- Links a hip plate to the frame behind the wearer's back and slides sideways to set hip width. It carries 100 Nm about the hip axis.
- Datum: the hip axis, and the wearer's mid-plane at the nominal setting. Travel from there is 30 mm inward and 20 mm outward.
- Hip plate: outer face 204 mm from the mid-plane. Two 6 mm dowels 45 mm behind the axis, 17 mm above and below the arm's centre line; an M5 screw 59 mm behind, 9 mm below.
- A clamp with a pocket 50 mm high and 11.5 mm deep covers the arm from 34 to 68 mm behind.
- Back frame: plastic-lined channel, 13 by 50 mm, its middle 150 mm behind the axis, open at 144 mm from the mid-plane. The opposite arm shares it.
- From the front, 100 mm from the mid-plane: a 5 mm spring pin on the centre line, 4.4 mm deep, for 10 mm steps, and M4 stop screws 22 mm above and below, 5.4 mm deep.
- One part for both sides, 160 a year.

An L in plan with one height throughout can be milled in outline from thick plate, and 6061 is used. Hard anodising gives the sliding leg a wearing surface.

The front leg is 12 mm thick, 0.5 mm more than the pocket's depth, so the clamp squeezes it onto the hip plate. The rear leg is 12.85 by 49.85 mm, which leaves 0.15 mm of play in the lining. It ends 38 mm from the mid-plane, so at the narrowest setting the two arms still stand 16 mm apart.

Six blind holes at 10 mm pitch take the spring pin. Slots in both edges, 54 mm long, let the stop screws end the travel. They narrow the bar to 38 mm over 9 mm of its thickness. Taken as 38 mm throughout, 100 Nm of twist gives about 60 MPa of shear. Even four times that at an index hole's rim, 240 MPa, stays under the yield of about 275 MPa.

The inside corner is filled by a 14 mm bevel. Three 9 mm cross holes lighten the inner end. A second M5 hole mirrors the first, so the arm turned over fits the other side.

The model, in build123d:

```python
"""Hip arm. Runs back from the hip plate and turns in as the width slide. Turned over, it serves the other side.

x runs to the rear from the hip axis, y up from the arm's centre line, and z outward from a plane 201 mm off the wearer's mid-plane.
"""

from collections import namedtuple
from build123d import *

INDEX_PITCH = 10
LEG_Y, WIDTH_RANGE = 201, (-30, 20)
CLEARANCE = {3: 3.4, 4: 4.5, 5: 5.5, 6: 6.6}
SUNK_HEAD = 2.24
SLIP = 0.03
PLATE_TOP = -3
SLIDE_PLAY = 0.15
TRUSS_CRANK = 6
TRUSS_TOP = PLATE_TOP + TRUSS_CRANK
ARM_H = 50
ARM_T = 12
ARM_BAR = 13
ARM_CORNER = 22
ARM_INNER_END = 38
ARM_LINER_T = 1.5
ARM_CORE_D = 9
ARM_CORES = (8, 20, 32)
ARM_CHANNEL = ARM_BAR + 2 * ARM_LINER_T
CLAMP_X = (34, 68)
LOCK_X = 59
LOCK_Y = 9
ARM_DOWEL_D = 6
ARM_DOWELS = [(45, -17), (45, 17)]
FRAME_X = 142
PLUNGER_Y = 100
PLUNGER_PIN = 5
WIDTH_STOP_Z = 22
X, Y, Z = Vector(1, 0, 0), Vector(0, 1, 0), Vector(0, 0, 1)
BASE = (Align.CENTER, Align.CENTER, Align.MIN)
Holes = namedtuple("Holes", "points way d depth through tap tap_depth ream sink bore flat", defaults=(False, 0, 0, False, 0, None, False))


def clear(size, points, way, depth, sunk=False, bore=None):
    return Holes(points, way, CLEARANCE[size], depth, True, sink=SUNK_HEAD * size * sunk, bore=bore)


def reamed(d, points, way, depth, through=True):
    return Holes(points, way, d, depth, through, ream=True, sink=d + 0.6)


ARM_HOLES = [
    Holes([(FRAME_X + ARM_CHANNEL / 2, (ARM_H - SLIDE_PLAY) / 2, ARM_INNER_END - LEG_Y + along) for along in ARM_CORES], -Y, ARM_CORE_D, ARM_H - SLIDE_PLAY, True),
    reamed(ARM_DOWEL_D + SLIP, [(x, y, TRUSS_TOP + ARM_T) for x, y in ARM_DOWELS], -Z, ARM_T),
    clear(5, [(LOCK_X, s * LOCK_Y, TRUSS_TOP + ARM_T) for s in (-1, 1)], -Z, ARM_T),
    Holes([(FRAME_X + ARM_LINER_T + SLIDE_PLAY / 2, 0, PLUNGER_Y - LEG_Y - shift) for shift in range(WIDTH_RANGE[0], WIDTH_RANGE[1] + 1, INDEX_PITCH)], X, PLUNGER_PIN + 0.3, 7)]


def outline(points):
    """A face through (x, y) corners; a third number rounds that corner."""
    area = sum(a[0] * b[1] - b[0] * a[1] for a, b in zip(points, points[1:] + points[:1]))
    face = Face(Wire.make_polygon([p[:2] for p in (points if area > 0 else points[::-1])]))
    for x, y, radius in (p for p in points if len(p) == 3):
        face = face.fillet_2d(radius, [face.vertices().sort_by_distance((x, y, 0))[0]])
    return face


def span(xs, ys, radius=0):
    """A rectangle between two x and two y."""
    return outline([(x, y, radius) if radius else (x, y) for x, y in ((xs[0], ys[0]), (xs[1], ys[0]), (xs[1], ys[1]), (xs[0], ys[1]))])


def plan(y):
    """The level plane at height y. Its axes are x and z, and it faces down."""
    return Plane.XZ.offset(-y)


def drill(table):
    """Cuts a table of holes into the part that is being built."""
    for holes in table:
        with Locations(*[Plane(p, z_dir=holes.way) for p in holes.points]):
            Cylinder(holes.d / 2, holes.depth, align=BASE, mode=Mode.SUBTRACT)
            if holes.tap:
                Cylinder(holes.tap / 2, holes.tap_depth, align=BASE, mode=Mode.SUBTRACT)
            if holes.sink:
                Cone(holes.sink / 2, holes.d / 2, (holes.sink - holes.d) / 2, align=BASE, mode=Mode.SUBTRACT)
            if holes.bore:
                Cylinder(holes.bore[0] / 2, holes.bore[1], align=BASE, mode=Mode.SUBTRACT)


front, outer, end = FRAME_X + ARM_LINER_T + SLIDE_PLAY / 2, TRUSS_TOP + ARM_T, ARM_INNER_END - LEG_Y
rear, stop = front + ARM_BAR - SLIDE_PLAY, PLUNGER_Y - LEG_Y
with BuildPart() as arm:
    with BuildSketch(plan(0)):
        add(outline([(CLAMP_X[0], TRUSS_TOP, 1), (front - 14, TRUSS_TOP, 10), (front, TRUSS_TOP - 14, 10), (front, end, 1), (rear, end, 1),
                     (rear, outer - ARM_CORNER, 3), (rear - ARM_CORNER, outer, 3), (CLAMP_X[0], outer, 1)]))
    extrude(amount=(ARM_H - SLIDE_PLAY) / 2, both=True)
    with BuildSketch(plan(ARM_H / 2), plan(3 - WIDTH_STOP_Z)):  # rebates of the stop screw
        add(span((front - 5, front + 9), (stop - WIDTH_RANGE[1] - 2, stop - WIDTH_RANGE[0] + 2), 3.5))
    extrude(amount=ARM_H / 2 - WIDTH_STOP_Z + 3, mode=Mode.SUBTRACT)
    drill(ARM_HOLES)

result = arm.part
```
